Four square carbon tubes meet at the middle of a floating drone, and this part holds them at their angles while the frame is bonded.

The tubes are 20 x 20 mm with 1 mm walls. Take the craft's centre, at the level of the tubes' undersides, as datum, with y to the tail. The two rear tubes run along lines at 42° to the x axis from (0, -3), the two front ones along the mirrored lines from (0, 3). Each tube begins 18 mm along its line.

A flat plate is bonded across the tubes above and another below, with 0.1 mm of adhesive. The plates take the arms' bending; this part passes up to 23 N of upright shear from each arm.

The space around it fills with sea water, and the tubes must stay dry inside, because they help to float the craft. So should the middle. 300 a year.

Four skewed spigots in one small piece would need awkward tooling, so I print it in PA12 powder, which needs none and whose rough surface gives adhesive a grip.

The body is an eight-sided ring, 40 x 33 mm and 20 mm high, with 1.2 mm walls. Four of its faces lie square to the tubes, exactly at their ends. From each a spigot 17.7 mm square reaches 8 mm into the tube. That leaves 0.15 mm a side for adhesive, but sets the angle only roughly: 0.3 mm of play over 8 mm lets a tube swing about 2° each way, or some 9 mm at the far end of its 228 mm. A square-cut end pressed home on the ring's face does better, yet 0.1 mm out of true across 20 mm still moves the far end by 1.1 mm. So one jig must hold the four far ends in place until the adhesive has set. Spigots are hollow, to save weight, but the ring's wall behind them is unbroken and closes the tube. Their tips have a 0.4 mm chamfer to start them.

The ring is open above and below. Its height equals the tubes', so both rims meet the plates at the same adhesive gap. Bonded all round, and with the print's pores sealed, they shut in the middle as another float.

Shear is small: 23 N on a spigot's two upright walls, about 2 x 17.7 x 1.2 = 42 mm², is 0.5 MPa.

CAD program (FreeCAD, mm):

```python
"""Spar hub. Sets the four spars at their angles, and shuts their inner ends. Both its rims are bonded to the gussets, so that it floats too."""

import math
import FreeCAD as App
import Part
from FreeCAD import Vector

ARM_ANGLE = 42
ARM_Y0 = -3
SPAR = 20
SPAR_T = 1
SPAR_U = (18, 246)
NODE_T = 1.2
NODE_PLAY = 0.3
NODE_PLUG = 16
ROTORS = {"front right": (-1, -1, 1, -36), "rear right": (-1, 1, -1, -37), "rear left": (1, 1, 1, -70), "front left": (1, -1, -1, 49)}  # side in x and y, sense, blade angle
CORNERS = [rotor[:2] for rotor in ROTORS.values()]


def polar(r, angle, at=(0, 0)):
    return at[0] + r * math.cos(math.radians(angle)), at[1] + r * math.sin(math.radians(angle))


def heading(a, b):
    return math.degrees(math.atan2(b[1] - a[1], b[0] - a[0]))


def on_arm(u, v=0, sx=1, sy=1):
    """The point u along an arm and v across it, toward the nose or the tail."""
    x, y = polar(v, ARM_ANGLE + 90, polar(u, ARM_ANGLE, (0, ARM_Y0)))
    return sx * x, sy * y


def arm_place(u, z, sx, sy):
    angle = heading(on_arm(0, 0, sx, sy), on_arm(1, 0, sx, sy))
    return App.Placement(Vector(*on_arm(u, 0, sx, sy), z), App.Rotation(Vector(0, 0, 1), angle))


def front(point):
    return point[0], -point[1]


def both_sides(half):
    """A closed outline from its +x half, given from the nose to the tail."""
    return [*half, *[(-x, y) for x, y in reversed(half) if x]]


def rounded_bar(length, side, radius):
    """A square bar along +x with rounded long edges, centred on the spar's axis."""
    bar = Part.makeBox(length, side, side, Vector(0, -side / 2, (SPAR - side) / 2))
    return bar.makeFillet(radius, [e for e in bar.Edges if abs(e.CenterOfMass.x - length / 2) < 0.01])


def spar_plug(length):
    """The hollow spigot that is bonded into a spar's end; it points along +x."""
    side = SPAR - 2 * SPAR_T - NODE_PLAY
    plug = rounded_bar(length, side, NODE_T + 0.4)
    plug = plug.makeChamfer(0.4, [e for e in plug.Edges if abs(e.CenterOfMass.x - length) < 0.01])
    return plug.cut(rounded_bar(length, side - 2 * NODE_T, 0.4))


corners = [on_arm(SPAR_U[0], side * SPAR / 2) for side in (-1, 1)]
points = [Vector(x, y, 0) for x, y in both_sides([*map(front, corners[::-1]), *corners])]
outline = Part.Face(Part.makePolygon([*points, points[0]]))
inside = outline.makeOffset2D(-NODE_T)
hub = outline.extrude(Vector(0, 0, SPAR)).cut(inside.extrude(Vector(0, 0, SPAR)))

plug = spar_plug(NODE_PLUG / 2)
plugs = [plug.transformed(arm_place(SPAR_U[0], 0, *corner).toMatrix()) for corner in CORNERS]

result = hub.multiFuse(plugs).removeSplitter()
Part.show(result)
```
